A sonar head on a diving bell needs a firm perch in front of one leg.

- Datum: the front face of a steel plate on that leg, at the plate's middle and top edge; x forward, y to port. The plate is 254 mm wide and 80 mm deep at full width. The joint is permanent.
- The sonar's drive stands on top at x = 243, y = 65. It is 110 mm across, with M10 threads at y = 27 and 103, screwed from below.
- Drive 3.5 kg; sonar 14 kg, centred about 100 mm further forward and 40 mm further to port when it looks ahead. The drive turns it 20° each way. Allow 2 g.
- In seawater, exposed to knocks.
- Two a year.

This is a short cantilever that must not nod, or the sonar's bearing on an obstacle wanders. At 2 g the root carries about 111 N m.

A flat 254 × 6.35 mm plate would see 65 MPa and flex. A channel of the same thickness with 70 mm flanges has ten times the section modulus, about 17,000 mm³, and sees 6.5 MPa. The load also stands to port of the middle and twists the channel with about 33 N m at 2 g, or 42 N m with the sonar turned 20° to port. Even if the welded root did nothing to stop the section warping, 42 N m would add 8.2 MPa of shear and turn the drive's seat by about 0.22°.

Rolled channels this wide have much thicker flanges, so this one is bent from 6.35 mm cold-forming S355 plate, with 8 mm radii inside. The work is one blank, two bends and two holes. The program leaves the bends square. The shelf is painted once it is welded on.

The web lies on top as a flat seat, with the flanges hanging down. The end butts on the 254 mm plate and is welded round the whole profile. Two 11 mm holes take the drive's M10 screws. The outer screw's head clears the flange by nearly 10 mm, and the start of its bend by 1.6 mm. The drive's rim overhangs that bend by about 7 mm, but both screws clamp it on the flat. The shelf is 400 mm long and runs on 102 mm past the drive.

CAD program (CadQuery, mm):

```python
"""Sonar shelf, drawn upside down: the origin is the brief's datum, but y points to starboard and z down."""

import cadquery as cq

T6 = 6.35
T13 = 12.7
CLEAR = {3: 3.4, 4: 4.5, 5: 5.5, 6: 6.6, 8: 9, 10: 11, 12: 13.5}  # ISO 273


def both(size):
    return (-size, size) if size else (0,)


POD_Y = 490
LEG_X = 640
LEG_D = 88.9
SHELF, SONAR_AT = (254, 70, T6, 400), (940, 555)
SHELF_X = LEG_X + LEG_D / 2
LIFT_DRIVE = (110, 110, 16, 38, 10)


def shifted(points, du, dv):
    return [(u + du, v + dv) for u, v in points]


def channel(width, height, wall, length):
    w = width / 2
    return (
        cq.Workplane("YZ")
        .polyline([(-w, 0), (w, 0), (w, height), (w - wall, height), (w - wall, wall), (wall - w, wall), (wall - w, height), (-w, height)])
        .close()
        .extrude(length)
    )


def drive_bolts(drive):
    return [(0, v) for v in both(drive[3])]


bolt_holes = (
    cq.Workplane("XY")
    .pushPoints(shifted(drive_bolts(LIFT_DRIVE), SONAR_AT[0] - SHELF_X - T13, POD_Y - SONAR_AT[1]))
    .circle(CLEAR[10] / 2)
    .extrude(SHELF[2])
)
shelf = channel(*SHELF).cut(bolt_holes)

result = shelf
```
